Farmers open the hood of this chaff cutter several times a week, often in gloves, and close it with one hand screw. Design the grip for it.

Datum: the hood's top surface, on the screw's axis.
- Hood: 1.9 mm sheet with an 11 mm hole.
- Below it: a 3 mm bracket with a 9 mm hole, then a welded M8 nut 6.8 mm tall. The screw must pass right through the nut, so it needs 11.7 mm of reach.
- The screw is a standard M8 × 20 hexagon bolt: head 13 mm across flats and 5.3 mm high. It must never turn in the grip.

Hand tightening clamps the hood with about 1 kN. Sun, rain and wet chaff. It should stand out by colour. 2,000 a year; a small tool is affordable.

Moulding the grip round the bolt's head locks the hexagon in place and needs no second operation. I choose red polypropylene in a UV-stabilised grade: it stands wet, and the colour goes right through. The plain grade would turn brittle and crack in the sun.

The grip has five rounded corners on a circle of about 38 mm, and is 15 mm high. Its skirt starts 4 mm above the hood, so it doesn't rub on the paint. That gap is too low for gloved fingers, which hold the grip by its 11 mm high side. It is cored from below to walls of just under 3 mm, which avoids sinks, with 2° draft for a straight pull.

A central boss holds the bolt, with the head's underside 7 mm above the hood. That leaves 13 mm of thread below, 1.3 mm past the nut. The boss stands on the hood with a 16 mm foot, wider than the 11 mm hole.

At 1 kN the bolt head presses on about 96 mm² of plastic, roughly 10 MPa. That is acceptable for a hand-tightened screw.

The model, in CadQuery:

```python
"""Knob. Five lobes, moulded over the head of an M8 bolt and cored from below."""

import math

import cadquery as cq

KNOB_D = 38
KNOB_H = 15
KNOB_BOLT = 20
KNOB_RIM, KNOB_SEAT = 4, 7
HEX_FLATS, HEX_HEAD = 13, 5.3  # flats, head


def make_lobes(radius, corner, height):
    """A tapered pentagon on the rim plane, with rounded corners."""
    inner = radius - corner / math.cos(math.pi / 5)
    return (
        cq.Workplane("XY")
        .workplane(offset=KNOB_RIM)
        .polygon(5, 2 * inner)
        .offset2D(corner)
        .extrude(height, taper=2)
    )


def make_hex_bolt(d, length):
    head = cq.Workplane("XY").polygon(6, HEX_FLATS / math.cos(math.pi / 6)).extrude(HEX_HEAD)
    shank = cq.Workplane("XY").circle(d / 2).extrude(-length)
    return head.union(shank)


grip = make_lobes(KNOB_D / 2 + 1, 5, KNOB_H - KNOB_RIM).edges(">Z").fillet(2)
hollow = make_lobes(KNOB_D / 2 - 2.5, 2.5, KNOB_H - KNOB_RIM - 2.7)

boss = (
    cq.Workplane("XZ")
    .polyline([(0, 0), (8, 0), (8.1, 4.5), (9.2, 4.5), (9.4, KNOB_H - 2), (0, KNOB_H - 2)])
    .close()
    .revolve(360, (0, 0, 0), (0, 1, 0))
    .edges("%CIRCLE")
    .edges(cq.selectors.RadiusNthSelector(1))
    .fillet(0.6)
)

result = (
    grip.cut(hollow)
    .union(boss)
    .edges(cq.selectors.BoxSelector((-KNOB_D, -KNOB_D, KNOB_H - 2.8), (KNOB_D, KNOB_D, KNOB_H - 2.6)))
    .fillet(0.8)
    .cut(make_hex_bolt(8, KNOB_BOLT).translate((0, 0, KNOB_SEAT)))
)
```
